A robot joint's round housing needs a removable cover over its electronics, sealed to IP54 at 0 to 50 °C and tough enough for knocks; 12,000 are needed a year. The housing's rim has a radius of 58.6 mm and slopes 21°, and the datum is where its plane cuts the joint axis. A sponge gasket 3.2 mm wide and 3 mm thick lies on the rim and seals when squeezed to 2 mm. Four hexagon posts, 5.5 mm across flats and tapped M3, stand 50 mm from the axis: their tops are at +23.6 mm, 45° either side of the rim's high point, and at +10.6 mm, 135° either side. Wires and a clip inside rise to +20.2 mm at 21 mm from the axis.

At 12,000 a year an injection mould pays, and polypropylene takes knocks without shattering. The wall is 2 mm. It tapers inward from the rim and rounds into a sloped crown, so the cap leaves the mould along the joint axis.

Each screw sits in a scallop that opens toward the edge, which avoids a side core. Its 1.8 mm floor rests on the post, so the posts and not the gasket set the cap's height. Where the wall curves in beside the two low posts, a tapered hollow, 6.6 mm across at its narrow end, clears their 6.35 mm corners and leaves a little over 1 mm of wall. The screws centre the cap, within 0.2 mm in their 3.4 mm holes.

At the rim a rebate holds the gasket at 2 mm, squeezed by a third. The wall presses only the outer 1.7 mm or so of its width, all the way round; the rest stays free inside. A bead about 1 mm thick hangs outside it and shields the sponge from direct splashes. It stops 0.85 mm short of the housing, measured along the axis, so it never takes the clamping load.

The part in CadQuery (millimetres):

```python
"""Large cap. z = 0 is the joint's output face, 106 mm below the point where the rim's plane cuts the axis; the rim is highest toward +x."""

import math
import cadquery as cq


def sin(a):
    return math.sin(math.radians(a))


def cos(a):
    return math.cos(math.radians(a))


barrel_r = 58.6
rim_z, slant = 106, 21
plate_z = 89
post_r, post_angles, post_h = 50, (45, 135, 225, 315), 5
cap_posts = (20, 7, 7, 20)
# the cap above its bead, row by row (radius, height on the axis, slant): wall, rounded edge, crown
cap_rows = [(58.8, 110, 21), (56.2, 120.5, 13.5), (55, 124, 12), (52.8, 127, 11),
            (49.6, 129.2, 10.3), (46, 130.2, 10), (32, 131.4, 10), (18, 132.1, 10), (4, 132.4, 10)]
BOARD_T = 1.6
BRACKET_T = 2
CAP_WALL = 2
CAP_FLOOR = 1.8
CAP_GAP = 0.85
CAP_BAY_R = 3.2
GASKET_GAP = 2
board_z = plate_z + 12
board_top = board_z + BOARD_T
bracket_z = board_top + post_h
bracket_top = bracket_z + BRACKET_T


def skinned(*stretches):
    """A solid from lofts that follow one another; each begins with the last outline of the one before."""
    sides = [face for wires in stretches for face in cq.Solid.makeLoft(wires).Faces() if face.geomType() != "PLANE"]
    ends = [cq.Face.makeFromWires(stretches[0][0]), cq.Face.makeFromWires(stretches[-1][-1])]
    return cq.Workplane(obj=cq.Solid.makeSolid(cq.Shell.makeShell(ends + sides)))


def oval(r, z, slant):
    """Where a slanted plane cuts a cylinder about z."""
    return cq.Wire.makeEllipse(
        r / cos(slant), r,
        center=cq.Vector(0, 0, z),
        normal=cq.Vector(-sin(slant), 0, cos(slant)),
        xDir=cq.Vector(cos(slant), 0, sin(slant)),
    )


def cap_body(inset=0.0):
    """The cap's outside with its bead or, with an inset, what lies so far inside it."""
    rows, rim = cap_rows, rim_z + CAP_GAP
    if inset:
        wires = []
        for (r, z, tilt), a, b in zip(rows, rows[:1] + rows, rows[1:] + rows[-1:]):
            dr, dz = b[0] - a[0], b[1] - a[1]
            share = inset / math.hypot(dr, dz)
            wires.append(oval(r - share * dz, z + share * dr, tilt))
        skirt = [[oval(rows[0][0] - inset + 0.25, rim - 1, slant), wires[0]]]
    else:
        wires = [oval(*row) for row in rows]
        bead = [oval(barrel_r + 1.3, rim, slant), oval(barrel_r + 1.24, rows[0][1] - 0.5, slant)]
        skirt = [bead, [bead[1], wires[0]]]
    return skinned(*skirt, wires[:2], wires[1:6], wires[5:])


def cap_seats():
    """The tops of the posts on which the cap is screwed."""
    return [
        cq.Location((0, 0, 0), (0, 0, 1), a) * cq.Location((post_r, 0, bracket_top + h))
        for a, h in zip(post_angles, cap_posts)
    ]


def screw_bay(r, z=0):
    """The scallop in which a cap screw sits; it opens toward the cap's edge."""
    return (
        cq.Workplane("XY", origin=(6, 0, z))
        .slot2D(12 + 2 * r, 2 * r)
        .workplane(offset=14)
        .slot2D(12 + 2 * (r + 1), 2 * (r + 1))
        .loft(ruled=True)
        .val()
    )


def cap_outside():
    outside = cap_body()
    bay = screw_bay(CAP_BAY_R, CAP_FLOOR)
    for at in cap_seats():
        outside = outside.cut(bay.moved(at))
    return outside


def cap_inside():
    # rebate for the gasket
    rebate = skinned([
        oval(barrel_r + 0.36, rim_z - 0.5, slant),
        oval(barrel_r + 0.3, rim_z + GASKET_GAP / cos(slant), slant),
    ])
    inside = cap_body(CAP_WALL).union(rebate)
    bay = screw_bay(CAP_BAY_R + CAP_FLOOR)
    for at in cap_seats():
        inside = inside.cut(bay.moved(at))
    screw_hole = (
        cq.Workplane("XZ")
        .polyline([(0, -6), (3.45, -6), (3.3, 0), (1.75, 0), (1.7, CAP_FLOOR), (0, CAP_FLOOR)])
        .close()
        .revolve(360, (0, 0, 0), (0, 1, 0))
        .val()
    )
    for at in cap_seats():
        inside = inside.union(cq.Workplane(obj=screw_hole.moved(at)))
    return inside


result = cap_outside().cut(cap_inside())
```
